- Bed of a small ball screw table; 300 a year, indoors. Heights are from the mounting face, widths from the centre plane.
- Two 12 mm guide rails, 200 mm long, 60.3 mm apart, on seats at 35.7 mm. Each has eight M3 screws at 25 mm and must line up without a dial gauge.
- The screw's axis is at 30.18 mm. Its nut bracket travels between the rails, 31.9 mm wide and down to 11.7 mm.
- End plates stand 203.2 mm apart. Each has four M5 screws, at ±25.4 (height 28.9) and ±28.7 (height 6.2), and two 3 mm pins at ±23.8 (height 20.7).
- Machine bed: two rows of four M6 from below, 80.97 mm apart, pitch 63.5 mm; M4 from above must also work.
- Switches sit on both sides, can be moved lengthwise, and have hidden leads. Their plates have 9.1 mm tongues, centred at height 19; the leads leave through 6.2 mm holes in one end plate, at ±30 and the same height.
- Load: 13.8 kN down, or 2.96 kN lengthwise.

The rails, the nut's path and the switch tracks all run lengthwise, so one section can hold them all. I extrude it in 6061. Milled from solid, it would lose over half of a 1.8 kg bar.

Only the faces that locate something are milled: the mounting face, the rail seats with their 1.5 mm ledges, the slot mouths and the ends. Each rail is pushed against its ledge, so nobody has to align it.

The trough is 40.8 mm wide and leaves the bracket 4.4 mm at each side and 3 mm below. Its floor is 8.7 mm thick. The 5.5 mm flanges are tapped M6 for screws from below, and the threads' 5 mm cores let an M4 with a washer through from above.

Each side has a T-slot 8 mm deep. Its 11 mm chamber takes clamping nuts and leads, its milled 9.2 mm mouth guides the switches, and a dovetail behind the mouth holds a cover strip. The end holes are drilled in a jig that sits on the rail seats, so the screw lines up with the rails.

CAD program (CadQuery, mm):

```python
"""Base. The origin is on the screw's axis, at one end; Z runs lengthwise and +Y points to the mounting face, so a height above that face is 30.18 - y."""

import math
import cadquery as cq

SIDES = (1, -1)
MOUTH = 0.3  # chamfers at the mouths of holes
PITCH = {2: 0.4, 2.5: 0.45, 3: 0.5, 4: 0.7, 5: 0.8, 6: 1.0, 8: 1.25}
DRILL_POINT = 0.5 / math.tan(math.radians(59))  # height of a drill's point, in diameters
BASE_L, BASE_W, BODY_W, FLANGE_T = 203.2, 88.9, 70.2, 5.5
AXIS_H = 30.18
SEAT_H = 35.7
SEAT_Y = AXIS_H - SEAT_H
LEDGE_H = 1.5
TROUGH_W = 40.8
TROUGH_Y, TROUGH_R = 21.5, 6.0  # floor of the trough
MOUNT_SPAN, MOUNT_PITCH, MOUNT_END = 80.97, 63.5, 6.35
SLOT_Y, SLOT_MOUTH = 11.2, 9.2  # wire slot in each side
SLOT_LAND = 0.65  # the mouth is milled with the rail seats, and holds the switches at their height
SLOT_NECK, SLOT_LIP, SLOT_W, SLOT_DEPTH = 6.4, 3.1, 11.0, 8.0
STRIP_W = 10.0
DOVETAIL_T = 1.7
RAIL_SPAN = 60.3
RAIL_W = 12.0
RAIL_PITCH = 25.0
RAIL_SCREWS = 8
END_SCREWS = [(s * x, y) for x, y in ((25.4, 1.3), (28.7, 24.0)) for s in SIDES]
END_TAP = 12.0
DOWEL_D = 3.0
DOWEL_DEPTH = 4.5
DOWEL_PRESS = 0.02
END_DOWELS = [(s * 23.8, 9.5) for s in SIDES]
MOUNT_HOLES = [(s * MOUNT_SPAN / 2, MOUNT_END + k * MOUNT_PITCH) for s in SIDES for k in range(4)]
RAIL_TAP = 7.0


def turned(profile):
    """A solid of revolution about Z from points (radius, z)."""
    return cq.Workplane("XZ").polyline(profile).close().revolve(360, (0, 0), (0, 1)).val()


def tap_drill(d, depth):
    """Diameter and depth of the hole under a blind thread."""
    return round(d - PITCH[d], 2), depth + 2 * PITCH[d]


def tapped(d, depth):
    drill, bottom = tap_drill(d, depth)
    return turned([(0, 0), (d / 2, 0), (d / 2, -depth), (drill / 2, -depth),
                   (drill / 2, -bottom), (0, -bottom - drill * DRILL_POINT)])


def pin_hole(d, depth):
    return turned([(0, 0), (d / 2 + MOUTH, 0), (d / 2, -MOUTH), (d / 2, -depth), (0, -depth - d * DRILL_POINT)])


def placed(tool, places):
    return places.eachpoint(lambda loc: tool.moved(loc), useLocalCoordinates=True)


def is_at(edge, corners):
    """Whether a lengthwise edge stands on one of the corners, on either side."""
    c = edge.Center()
    return any(math.hypot(abs(c.x) - x, c.y - y) < 0.01 for x, y in corners)


# The extrusion
side, ledge, flange = BODY_W / 2, (RAIL_SPAN - RAIL_W) / 2, AXIS_H - FLANGE_T
steps = [(0, SLOT_MOUTH), (SLOT_LAND, SLOT_MOUTH), (DOVETAIL_T, STRIP_W), (DOVETAIL_T, SLOT_NECK),
         (SLOT_LIP, SLOT_NECK), (SLOT_LIP, SLOT_W), (SLOT_DEPTH, SLOT_W)]
slot = [(side - u, SLOT_Y + e * w / 2) for e in SIDES for u, w in steps[::e]]
half = [(BASE_W / 2, AXIS_H), (BASE_W / 2, flange), (side, flange), *slot, (side, SEAT_Y), (ledge, SEAT_Y),
        (ledge, SEAT_Y - LEDGE_H), (TROUGH_W / 2, SEAT_Y - LEDGE_H), (TROUGH_W / 2, TROUGH_Y)]
rounded = {
    0.5: [(BASE_W / 2, flange), (side, flange), (TROUGH_W / 2, SEAT_Y - LEDGE_H)],
    1.0: [(side - SLOT_DEPTH, SLOT_Y + s * SLOT_W / 2) for s in SIDES],
    TROUGH_R: [(TROUGH_W / 2, TROUGH_Y)],
}

base = cq.Workplane("XY").polyline(half + [(-x, y) for x, y in reversed(half)]).close().extrude(BASE_L)
for radius, corners in rounded.items():
    base = base.edges("|Z").filter(lambda e: is_at(e, corners)).fillet(radius)

base = base.cut(
    cq.Workplane("XZ", origin=(0, AXIS_H, 0)).pushPoints(MOUNT_HOLES).circle(6 / 2).extrude(FLANGE_T)  # M6
)

rail_seats = cq.Workplane("XZ", origin=(0, SEAT_Y, BASE_L / 2))
base = base.cut(placed(tapped(3, RAIL_TAP), rail_seats.rarray(RAIL_SPAN, RAIL_PITCH, 2, RAIL_SCREWS)))

for end in (
    cq.Plane(origin=(0, 0, 0), xDir=(-1, 0, 0), normal=(0, 0, -1)),
    cq.Plane(origin=(0, 0, BASE_L), xDir=(1, 0, 0), normal=(0, 0, 1)),
):
    base = base.cut(placed(tapped(5, END_TAP), cq.Workplane(end).pushPoints(END_SCREWS)))
    base = base.cut(placed(pin_hole(DOWEL_D - DOWEL_PRESS, DOWEL_DEPTH), cq.Workplane(end).pushPoints(END_DOWELS)))

result = base
```
